A toy bear's jabbing arm needs a soft skin over its wire core. The arm swings from the shoulder, from 4° back to 54° forward; its elbow is fixed.

The datum is where the shoulder's level axis meets the flat face of the body's armhole, which is 29 mm across.
- The 2 mm core passes 11 mm out and 35 mm down at the elbow, and 10 mm out, 24 mm forward and 44 mm down at the wrist.
- Past the wrist it ends in a hairpin, 10 mm wide and 16 mm long.
- The body's side lies just inside the armhole's plane, down to the elbow.
- A hollow glove with a 16.2 mm bore goes over the end and must neither turn nor come off.
- Wadding fills the space round the core.
- The drive is weak, so the skin must not drag on the body.

Quantity: 50,000 a year.

The swing rules out a seam at the shoulder: cloth sewn to the body would twist and load the drive. So the sleeve belongs to the arm alone. Its side toward the body is open and cut flat, 0.3 mm off the armhole's plane, and turns against it.

It is plush, 4 mm thick, shaped over a pad of the bent arm, since the elbow never moves. The arm is 28 mm thick from front to back. Toward the body it is flatter, about 10 mm from the middle line against 14 mm on the outside, so that it passes the bear's side.

At the wrist the plush draws in over a round edge to a closed toe, 16.1 mm across, which fills the glove's bore. Inside, the toe is about 8 mm wide, and the 10 mm hairpin spreads it. The squeezed plush wedges in the cuff and keeps the glove from turning, and glue holds it on.

The model, in CadQuery:

```python
"""Left sleeve. The brief's datum lies at (32.3, 2, 138); x runs out from the body, y to the back, z up."""

import math
import cadquery as cq

ARM_Z = 138
LEFT_PIVOT, LEFT_ELBOW, LEFT_FOREARM, LEFT_WAY, LEFT_DROOP = (2, ARM_Z), (43.5, 1, 103), 25, 266, 21
ARMHOLE_X, ARMHOLE_R = (-35, 32.3), 14.5
LEFT_SLEEVE_X = ARMHOLE_X[1] + 0.3  # the left arm turns against its armhole, like a jointed bear's
SLEEVE_T, SLEEVE_R, WRIST_R, WRIST_L = 4, 14, 8.05, 17
SLEEVE_BEND = 18


def row(z, x0, x1, y0, y1, mid=None):
    return z, x0, x1, y0, y1, (y0 + y1) / 2 if mid is None else mid


def dome(r, depth, tip=0.1):
    """Rows that close the section r over depth, down to a flat of tip times its size."""
    z, x0, x1, y0, y1, mid = r
    x, y = (x0 + x1) / 2, (y0 + y1) / 2
    turns = [math.acos(tip) * k / 10 for k in range(1, 11)]
    rows = []
    for a in turns:
        f = math.cos(a)
        rows.append(row(z + depth * math.sin(a) / math.sin(turns[-1]), x + (x0 - x) * f, x + (x1 - x) * f, y + (y0 - y) * f, y + (y1 - y) * f, y + (mid - y) * f))
    return rows if depth > 0 else rows[::-1]


def polar(centre, radius, angle):
    return centre[0] + radius * math.cos(math.radians(angle)), centre[1] + radius * math.sin(math.radians(angle))


def bent(start, corner, end, radius):
    """A path of two lines from start to end, with its corner rounded by radius."""
    u, v = (start - corner).normalized(), (end - corner).normalized()
    half = math.acos(u.dot(v)) / 2
    a, b = corner + u * (radius / math.tan(half)), corner + v * (radius / math.tan(half))
    middle = corner + (u + v).normalized() * (radius / math.sin(half) - radius)
    return cq.Wire.assembleEdges([cq.Edge.makeLine(start, a), cq.Edge.makeThreePointArc(a, middle, b), cq.Edge.makeLine(b, end)])


def eased(rows, count):
    """So many rows at even steps, on curves that pass through the given ones and never overshoot them."""
    steps = [math.hypot(b[0] - a[0], max(abs(v - u) for u, v in zip(a[1:5], b[1:5]))) for a, b in zip(rows, rows[1:])]
    rates = [[(v - u) / h for u, v in zip(a, b)] for a, b, h in zip(rows, rows[1:], steps)]
    slopes = [rates[0], *([2 * p * q / (p + q) if p * q > 0 else 0 for p, q in zip(a, b)] for a, b in zip(rates, rates[1:])), rates[-1]]
    out = []
    for i in range(count):
        s, k = i * sum(steps) / (count - 1), 0
        while k < len(steps) - 1 and s > steps[k]:
            s, k = s - steps[k], k + 1
        t, h = s / steps[k], steps[k]
        out.append([(1 + 2 * t) * (1 - t) ** 2 * a + t * (1 - t) ** 2 * h * p + t * t * (3 - 2 * t) * b + t * t * (t - 1) * h * q for a, b, p, q in zip(rows[k], rows[k + 1], slopes[k], slopes[k + 1])])
    return out


def section(r, around):
    _, x0, x1, y0, y1, mid = r
    points = []
    for k in range(around):
        c, s = polar((0, 0), 1, 360 * (k + 0.4) / around + 45)
        y = mid + s * (y1 - mid if s > 0 else mid - y0)
        points.append(((x0 + x1) / 2 + c * (x1 - x0) / 2, y, 0))
    return points


def sculpted(rows, inset, path, up, count=26, around=24):
    """A smooth solid lofted through rows along a path, with its side set in by inset; a closed end moves with the side."""
    rings, ways = [], []
    length = path.Length()
    for r in eased(rows, count):
        on = min(max(r[0] / length, 0), 1)
        way = path.tangentAt(on)
        frame = cq.Plane(path.positionAt(on) + way * (r[0] - on * length), cq.Vector(up).cross(way), way)
        rings.append([frame.toWorldCoords(p) for p in section(r, around)])
        ways.append(way)
    wires = []
    for i, ring in enumerate(rings):
        before, after = rings[max(i - 1, 0)], rings[min(i + 1, count - 1)]
        points = [p - (ring[(j + 1) % around] - ring[j - 1]).cross(after[j] - before[j]).normalized() * inset for j, p in enumerate(ring)]
        if i in (0, count - 1):
            way = ways[i]
            level = sum(p.dot(way) for p in points) / around
            points = [p + way * (level - p.dot(way)) for p in points]
        edge = cq.Edge.makeSpline(points, periodic=True, parameters=[float(k) for k in range(around + 1)])
        wires.append(cq.Wire.assembleEdges([edge]))
    return cq.Workplane(obj=cq.Solid.makeLoft(wires))


def forearm(way, droop):
    return cq.Vector(*polar((0, 0), math.cos(math.radians(droop)), way), -math.sin(math.radians(droop)))


LEFT_AIM = forearm(LEFT_WAY, LEFT_DROOP)
LEFT_WRIST = cq.Vector(*LEFT_ELBOW) + LEFT_AIM * LEFT_FOREARM
LEFT_SEAM = bent(cq.Vector(LEFT_ELBOW[0], *LEFT_PIVOT), cq.Vector(*LEFT_ELBOW), LEFT_WRIST, SLEEVE_BEND)
CUFF_EDGE = SLEEVE_T + 4
LEFT_TOP = row(9, -ARMHOLE_R, ARMHOLE_R, -25, 11.5)
LEFT_ARM = [
    *dome(LEFT_TOP, -22.5, 0.3),
    LEFT_TOP,
    row(19, -SLEEVE_R, SLEEVE_R, -17, 13),
    row(29, -SLEEVE_R, SLEEVE_R, -10.6, SLEEVE_R, mid=1),
    row(LEFT_SEAM.Length() + 1 - CUFF_EDGE, -SLEEVE_R, SLEEVE_R, -9.6, SLEEVE_R, mid=1.5),
]  # flatter toward the body


def cuff(last, count=6):
    """Rows that draw the section last in to the wrist, over a round edge."""
    z, x0, x1, y0, y1, mid = last
    steps = [(CUFF_EDGE * math.sin(a), CUFF_EDGE * (1 - math.cos(a))) for a in (math.pi / 2 * k / count for k in range(1, count + 1))]
    return [row(z + on, x0 + d, x1 - d, y0 + d, y1 - d, mid) for on, d in steps]


def toe(inset):
    """A sleeve's closed end, which is drawn tight round the core and goes into the glove."""
    top = WRIST_L + SLEEVE_T - inset
    radius = WRIST_R - inset
    end = (
        cq.Workplane("XZ")
        .moveTo(0, -7)
        .lineTo(radius, -7)
        .lineTo(radius, top - (radius - 0.5))
        .tangentArcPoint((0.5, top), relative=False)
        .lineTo(0, top)
        .close()
        .revolve(360, (0, 0, 0), (0, 1, 0))
    )
    place = cq.Location(cq.Plane(origin=LEFT_WRIST, normal=LEFT_AIM))
    return cq.Workplane(obj=end.val().moved(place))


def left_sleeve_form(inset):
    return sculpted([*LEFT_ARM, *cuff(LEFT_ARM[-1])], inset, LEFT_SEAM, (1, 0, 0), count=36, around=16).union(toe(inset))


box = cq.Workplane("XY").box(200 - LEFT_SLEEVE_X, 400, 500, centered=False).translate((LEFT_SLEEVE_X, -200, -200))

result = left_sleeve_form(0).intersect(box).cut(left_sleeve_form(SLEEVE_T))
```
